Design the holder for an oil sight glass. It screws into a steel cover 6 mm thick with an M48 × 1 thread and seals on the cover's outer face with a rubber ring, 48 × 53 and 1 mm thick when squeezed.

From outside to inside it holds a rubber ring (1 mm squeezed), a glass disc 40 × 3, another such ring, a reflector 40 × 1, and a threaded ring, M42 × 1 and 5 long, that clamps the stack from the oil side. At least 30 mm of glass must stay visible.

The oil is mineral, up to 80 °C, with no pressure beyond its own depth. The holder is fitted and removed with a spanner. Quantity: 500 a year.

The glass goes in from the oil side and rests against a lip, so the holder is a short tube with a thread outside and another inside. Both threads and the lip's seat are cut in one chucking and run true to each other. Brass C360 turns quickly and doesn't rust; it is nickel plated.

The lip narrows the 41 mm bore to a 37 mm window, which leaves 2 mm all round to carry the rubber ring and the glass. Its outer edge is chamfered.

The stack is 11 mm deep. With the lip's seat 11 mm above the cover, the clamping ring ends level with the cover's outer face, well inside its thread. Between the inner thread and the relief of the outer one, 2.3 mm of wall remains.

Outside the cover are eight flats, 52 across, for the spanner. Their underside presses the sealing ring.

The part in CadQuery (millimetres):

```python
"""Glass bezel."""

from math import copysign, cos, radians, sin
import cadquery as cq

WASHER_T = 1
GLASS_THREAD, GLASS_BORE, GLASS_WINDOW = 48, 42, 37
BEZEL_FLATS, BEZEL_H, GLASS_SEAT = 52, 13, 11
GLASS_PITCH = 1
BEZEL_LOW = -9
BEZEL_THREAD = (GLASS_THREAD, GLASS_PITCH, BEZEL_LOW, WASHER_T)
RING_THREAD = (GLASS_BORE, GLASS_PITCH, BEZEL_LOW, 8)


def turned(profile):
    """A profile of (radius, height) revolved about the Z axis."""
    return cq.Workplane("XZ").polyline(profile).close().revolve(360, (0, 0, 0), (0, 1, 0))


def hexagon(flats, z0, z1, sides=6):
    """Spanner flats with chamfered corners."""
    radius = flats / 2 / cos(radians(180 / sides))
    corner = radius + 0.01
    edge = (corner - flats / 2) * 0.7
    angles = [radians(360 / sides * i) for i in range(sides)]
    head = (
        cq.Workplane("XY", origin=(0, 0, z0))
        .polyline([(radius * cos(a), radius * sin(a)) for a in angles])
        .close()
        .extrude(z1 - z0)
    )
    return head.intersect(
        turned([(0, z0), (flats / 2 - 0.1, z0), (corner, z0 + edge), (corner, z1 - edge), (flats / 2 - 0.1, z1), (0, z1)])
    )


def thread_end(pitch, start, shoulder):
    """Where a thread's relief begins, two pitches short of the shoulder."""
    return shoulder + copysign(2 * pitch, start - shoulder)


def male_thread(d, pitch, tip, shoulder):
    """The profile from a thread's chamfered tip to its relief."""
    depth, end = 0.7 * pitch, thread_end(pitch, tip, shoulder)
    return [(d / 2 - depth, tip), (d / 2, tip + copysign(depth, shoulder - tip)), (d / 2, end), (d / 2 - depth, end), (d / 2 - depth, shoulder)]


def female_thread(d, pitch, mouth, shoulder):
    """The profile from a thread's mouth to its relief."""
    end = thread_end(pitch, mouth, shoulder)
    return [(d / 2, mouth), (d / 2, end), (d / 2 + 0.25, end), (d / 2 + 0.25, shoulder)]


r, seat = GLASS_THREAD / 2, (GLASS_BORE - GLASS_PITCH) / 2
bezel = (
    hexagon(BEZEL_FLATS, WASHER_T, BEZEL_H - 1, sides=8)
    .union(turned([(0, BEZEL_LOW), *male_thread(*BEZEL_THREAD), (r, BEZEL_H - 1), (r - 1, BEZEL_H), (0, BEZEL_H)]))
    .cut(turned([
        (0, BEZEL_LOW), *female_thread(*RING_THREAD), (seat, RING_THREAD[3]), (seat, GLASS_SEAT),
        (GLASS_WINDOW / 2, GLASS_SEAT), (GLASS_WINDOW / 2, BEZEL_H - 1), (GLASS_WINDOW / 2 + 1, BEZEL_H), (0, BEZEL_H),
    ]))
)

result = bezel
```
